Inside the robot's upper arm there is a hollow that is open to the weather at the shoulder end. Further along sits a joint's circuit board. We need a barrier across the hollow that keeps rain from the board.

Measured from the shoulder axis along the arm, the free stretch runs from 50 to 55.5 mm, where a rib begins. The hollow is 53 mm wide and 51.2 mm high there, with square corners. One end of that width is closed last, by a cover that is screwed on.

Two leads must pass, both 14 mm from the middle of the width toward the side away from the cover: one of 3.5 mm, 10 mm above the middle, and one of 2.2 mm, 10 mm below. They do not move here. No load, 200 a year.

The cover closes the hollow last, and a soft block makes use of that: it goes in from the open side, and the cover then presses it tight.

I cut it from 4 mm closed-cell EPDM foam, which does not soak up water. It measures 54 × 52.2 mm, about 0.5 mm over on every side, so it fills the hollow and seals against all four walls. A stiff plate would need a gasket of its own all round. At 4 mm it fits in front of the rib with 1.5 mm to spare, and an adhesive keeps it there.

The leads pass through holes of 4.1 and 2.8 mm. That is 0.3 mm of room around each, enough to thread them without dragging the foam out of place. Left open, that gap stops splashes, but not water that runs along a lead: it creeps through to the board's side. Nor does it hold back standing water. So once both leads are threaded, and before the cover goes on, I fill the 0.3 mm round each with soft sealant, through the full 4 mm of foam. The thicker lead is a bundle of loose wires, so the sealant is worked in between them too. The leads do not move here, so they don't work it loose, and they cross well away from the walls.

The part in build123d (millimetres):

```python
"""Pocket seal."""

import math
from build123d import *

SIDES = (1, -1)
EAR_GAP = 0.5
SHOULDER_HALF = 26
POCKET_SEAL_X, POCKET_SEAL_T, POCKET_LEADS = 51, 4, (14, 10)
HARNESS_D, CAMERA_LEAD_D = 3.5, 2.2
POCKET_HALF = 25.6
RIGHT = (1, 0, 0)


def outline(corners, plane=Plane.XY):
    """A face through corners (u, v) or (u, v, radius); a negative radius is a chamfer."""
    points, runs = [Vector(c[0], c[1]) for c in corners], []
    for k, corner in enumerate(corners):
        here, r = points[k], corner[2] if len(corner) > 2 else 0
        a, b = (points[k - 1] - here).normalized(), (points[(k + 1) % len(points)] - here).normalized()
        half = math.acos(max(-1, min(1, a.dot(b)))) / 2
        if r > 0:
            runs.append([here + a * (r / math.tan(half)), here + (a + b).normalized() * (r / math.sin(half) - r), here + b * (r / math.tan(half))])
        else:
            runs.append([here - a * r, here - b * r] if r else [here])
    edges = []
    for run, following in zip(runs, runs[1:] + runs[:1]):
        if len(run) > 1:
            edges.append(Edge.make_three_point_arc(*run) if len(run) == 3 else Edge.make_line(*run))
        if (following[0] - run[-1]).length > 1e-6:
            edges.append(Edge.make_line(run[-1], following[0]))
    return plane * Face(Wire(edges))


def panel(u0, u1, v0, v1, r=0, plane=Plane.XY):
    return outline([(u0, v0, r), (u1, v0, r), (u1, v1, r), (u0, v1, r)], plane)


def disc(d, at=(0, 0), plane=Plane.XY):
    return plane * Face(Wire.make_circle(d / 2, Plane((*at, 0))))


def at_x(x):
    return Plane.YZ.offset(x)


y, z = SHOULDER_HALF + EAR_GAP + 0.5, POCKET_HALF + 0.5
with BuildPart() as wall:
    extrude(panel(-y, y, -z, z, 0.5, at_x(POCKET_SEAL_X)), POCKET_SEAL_T, dir=RIGHT)
    for s, d in zip(SIDES, (HARNESS_D, CAMERA_LEAD_D)):  # soft sealant fills the 0.3 round each lead once both are threaded
        extrude(disc(d + 0.6, (POCKET_LEADS[0], s * POCKET_LEADS[1]), at_x(POCKET_SEAL_X)), POCKET_SEAL_T, dir=RIGHT, mode=Mode.SUBTRACT)

result = wall.part
```
